Design the fixed skirt round the base of an indoor robot. It hides the running gear and takes knocks from shoes.

- Datum: floor under the drive axle, y rearward.
- Support: four M4 posts, tops at z 97, at (±108, -106) and (±100, 92).
- Above it: the body's rim at z 103, 239 to each side, 233 ahead, 207 behind. A 2 mm light strip lies between.
- Castors swivel at (±155, -152) and (±140, 183). Keep clear a radius of 49 up to z 50, and 43 up to z 80.
- Tyres reach x ±203 and z 125, radius 62.5. Two frame towers rise through the skirt within y ±78, with an electronics tray between them at z 97, and a bracket 26 wide rises at x 0, y 155.
- A front bumper, 274 wide with its back at y -199, moves 12 rearward.
- Charge pins leave the rear between z 33 and 43.
- Three 16 mm sensors look rearward at z 63, x -85, 0 and 85.
- 400 a year.

The skirt is a shallow tray turned upside down, so it vacuum forms in 3 mm black ABS with a vertical draw and 3° of draft. Its openings are routed.

The top lies at z 100: the sheet rests on the posts at 97 and leaves 3 mm under the rim for the light strip. The top edge stands 6 mm inside the rim, so the light shows past it. The lower edge is at z 45, which lets the charge pins pass underneath.

Each front castor has its own dome of 53 mm radius, 50 inside at the lower edge, against the 49 needed. One long hood covers both rear castors and gives the three sensors a common wall.

A large opening in the top passes tyres and towers, 4 mm clear of the tyres' outer faces. The front notch is 280 wide and runs back to y -184, so the bumper keeps 3 mm at its back and its ends at full travel. At its two square back corners it keeps only 1.3 mm, because the notch's corners are rounded to 7 mm: they must be rounded to 3 mm before the skirt is made, which gives 3 mm there too. The screw holes are 5.5 mm for M4, which leaves room to centre the skirt.

The model, in CadQuery:

```python
"""Skirt."""

import math
import cadquery as cq

WALL = 3  # vacuum-formed ABS
DRAFT = 3  # degrees; the body's shells draw to the front and to the rear, the skirt vertically
RIM_Z = 103  # lower edge of the shells
TILT = 16  # the face leans back by this
SEAM_KNEE_Z, SEAM_KNEE = 905, 70  # the seam turns from upright to the face's lean, over this length to each side
BODY_ROWS = [
    (80, 240, 233, 208, 2.5), (130, 237, 234, 206, 2.5), (180, 227, 232, 200, 2.5), (230, 210, 205, 180, 2.6),
    (300, 184, 165, 150, 2.7), (400, 146, 140, 120, 2.7), (500, 111, 135, 100, 2.7), (600, 86, 132, 90, 2.7),
    (700, 76, 130, 86, 2.7), (760, 78, 130, 86, 2.7), (810, 85, 126, 92, 2.7), (850, 100, 112, 100, 2.7),
    (885, 120, 95, 104, 2.7), (935, 147, 84, 106, 2.7), (985, 165, 81, 106, 2.7), (1035, 172, 81, 104, 2.8),
    (1075, 166, 80, 96, 2.9), (1110, 152, 77, 78, 3), (1138, 126, 72, 58, 3), (1164, 80, 60, 36, 3)]
LEAN = math.tan(math.radians(TILT))
SIDES = (-1, 1)
FRONT, REAR = -1, 1


def seam_y(z):
    past = z - SEAM_KNEE_Z
    return LEAN * (max(past, 0) if abs(past) > SEAM_KNEE else (past + SEAM_KNEE) ** 2 / (4 * SEAM_KNEE))


def body_row(z):
    """The sizes of BODY_ROWS at any height, on a smooth curve through them."""
    k = min(max(sum(r[0] <= z for r in BODY_ROWS) - 1, 0), len(BODY_ROWS) - 2)
    before, a, b, after = (BODY_ROWS[min(max(k + i, 0), len(BODY_ROWS) - 1)] for i in (-1, 0, 1, 2))
    step = b[0] - a[0]
    t = (z - a[0]) / step

    def rate(p, q, r, i):
        low, high = q[0] - p[0], r[0] - q[0]
        if not low or not high:
            return (r[i] - p[i]) / (low + high)
        return ((q[i] - p[i]) / low * high + (r[i] - q[i]) / high * low) / (low + high)

    return [(1 + 2 * t) * (1 - t) ** 2 * a[i] + t * t * (3 - 2 * t) * b[i] + step * t * (1 - t) * ((1 - t) * rate(before, a, b, i) - t * rate(a, b, after, i)) for i in range(1, 5)]


def flank_point(side, z, turn):
    """A point of the body's flank; turn runs from 0 at the seam to 90 on the middle line."""
    half, front, rear, n = body_row(z)
    reach = front if side == FRONT else rear
    c, s = abs(math.cos(math.radians(turn))), math.sin(math.radians(turn))
    r = (c ** n + abs(s) ** n) ** (-1 / n)
    return cq.Vector((half - math.tan(math.radians(DRAFT)) * reach * r * s) * r * c, seam_y(z) + side * reach * r * s, z)


CLEAR = {2: 2.4, 2.5: 2.9, 3: 3.4, 4: 4.5, 5: 5.5, 6: 6.6}  # ISO 273 holes for screws

SKIRT_Z, SKIRT_TOP, SKIRT_IN, SKIRT_ROUND = 45, 100, 6, 6  # its top edge lies SKIRT_IN inside the shells' rim; its flanks widen downward by the draft
FRONT_CASTOR, REAR_CASTOR = (155, -152), (140, 183)
HOOD_R, HOOD_ROUND, HOOD_TOP = 53, 30, 96  # the domes over the front castors
TAIL_HOOD_ROUND, TAIL_HOOD_TOP = 14, 90  # one hood over both rear castors
BUMPER_HALF = 137
BUMPER_BACK_Y, BUMPER_TRAVEL, BUMPER_GAP, NOTCH_R = -199, 12, 3, 7  # the bumper's back at rest, its travel, the gap round it, and the radius of the notch's corners
SONAR_D = 16
REAR_SONAR_X, REAR_SONAR_Z = 85, 63  # the dock's receiver lies between the two
SKIRT_OPENING = [(80, -152), (80, -95), (186, -95), (207, -52), (207, 52), (186, 82), (22, 82), (22, 168)]  # right half
SKIRT_POSTS = [(side * x, y) for x, y in ((108, -106), (100, 92)) for side in SIDES]


def both_halves(half):
    """An outline from its right half."""
    return half + [(-x, y) for x, y in half[::-1]]


def rim_curve():
    half = [flank_point(FRONT, RIM_Z, turn) for turn in range(90, 0, -15)] + [flank_point(REAR, RIM_Z, turn) for turn in range(0, 91, 15)]
    return cq.Edge.makeSpline([cq.Vector(p.x, p.y, 0) for p in half] + [cq.Vector(-p.x, p.y, 0) for p in half[-2:0:-1]], periodic=True)


RIM = rim_curve()


def rim_point(t, grow, z=0):
    """A point of the shells' lower rim, grown outward and laid at height z; t runs round from the front."""
    along = RIM.tangentAt(t)
    return RIM.positionAt(t) + cq.Vector(along.y, -along.x, 0).normalized() * grow + cq.Vector(0, 0, z)


def skirt_grow(z):
    return (SKIRT_TOP - z) * math.tan(math.radians(DRAFT)) - SKIRT_IN


def skirt_body(inset):
    """The skirt as a solid, inset below its skin; it reaches a little below its lower edge."""
    lean, foot, steps = math.tan(math.radians(DRAFT)), SKIRT_Z - 10, 32

    def ring(z):
        front, *flank, rear = (rim_point(k / steps, skirt_grow(z) - inset, z) for k in range(steps // 2 + 1))
        run = [RIM.Length() * k / steps for k in range(steps // 2 + 1)]
        right = cq.Edge.makeSpline(
            [cq.Vector(0, front.y, z), *flank, cq.Vector(0, rear.y, z)],
            tangents=[cq.Vector(1, 0, 0), cq.Vector(-1, 0, 0)],
            parameters=run,
            scale=False,
        )
        return cq.Wire.assembleEdges([right, right.mirror("YZ")])

    foot_r = HOOD_R - inset + (SKIRT_Z - foot + 1) * lean
    top_r = HOOD_R - inset - (HOOD_TOP - inset - SKIRT_Z) * lean
    hood = (
        cq.Workplane(obj=cq.Solid.makeCone(foot_r, top_r, HOOD_TOP - inset - foot + 1))
        .faces(">Z").edges().fillet(HOOD_ROUND - inset)
    )
    tail = (
        cq.Workplane("XY", origin=(0, REAR_CASTOR[1], foot - 1))
        .slot2D(2 * REAR_CASTOR[0] + 2 * foot_r, 2 * foot_r)
        .extrude(TAIL_HOOD_TOP - inset - foot + 1, taper=DRAFT)
        .faces(">Z").edges().fillet(TAIL_HOOD_ROUND - inset)
    )
    body = (
        cq.Workplane(obj=cq.Solid.makeLoft([ring(foot), ring(SKIRT_TOP - inset)], True))
        .faces(">Z").edges().fillet(SKIRT_ROUND - inset)
    )
    for side in SIDES:
        place = cq.Location(cq.Vector(side * FRONT_CASTOR[0], FRONT_CASTOR[1], foot - 1), cq.Vector(0, 0, 1), 90 + 45 * side)
        body = body.union(cq.Workplane(obj=hood.val().moved(place)))
    return body.union(tail)


def tail_mouths():
    """The mouths in the tail hood's wall, drilled square to it."""
    lean = math.radians(DRAFT)
    y = REAR_CASTOR[1] + HOOD_R - (REAR_SONAR_Z - SKIRT_Z) * math.tan(lean)
    return (
        cq.Workplane(cq.Plane(origin=(0, y, REAR_SONAR_Z), xDir=(1, 0, 0), normal=(0, math.cos(lean), math.sin(lean))))
        .pushPoints([(k * REAR_SONAR_X, 0) for k in (-1, 0, 1)])
        .circle(SONAR_D / 2)
        .extrude(2 * WALL, both=True)
    )


def post_holes():
    return (
        cq.Workplane("XY", origin=(0, 0, SKIRT_TOP))
        .pushPoints(SKIRT_POSTS)
        .circle(CLEAR[5] / 2)
        .extrude(2 * WALL, both=True)
    )


def skirt_notch():
    """The room that the bumper moves in."""
    return (
        cq.Workplane("XY", origin=(0, BUMPER_BACK_Y + BUMPER_TRAVEL + BUMPER_GAP - HOOD_R, 0))
        .rect(2 * (BUMPER_HALF + BUMPER_GAP), 2 * HOOD_R)
        .extrude(RIM_Z)
        .edges("|Z").fillet(NOTCH_R)
    )


def skirt_opening():
    return (
        cq.Workplane("XY", origin=(0, 0, SKIRT_TOP - 2 * WALL))
        .polyline(both_halves(SKIRT_OPENING)).close()
        .extrude(4 * WALL)
        .edges("|Z").fillet(6)
    )


below = cq.Workplane("XY").box(600, 600, SKIRT_Z, centered=(True, True, False))
skirt = (
    skirt_body(0)
    .cut(below)
    .cut(skirt_body(WALL))
    .cut(skirt_opening())
    .cut(skirt_notch())
    .cut(tail_mouths())
    .cut(post_holes())
)

result = skirt
```
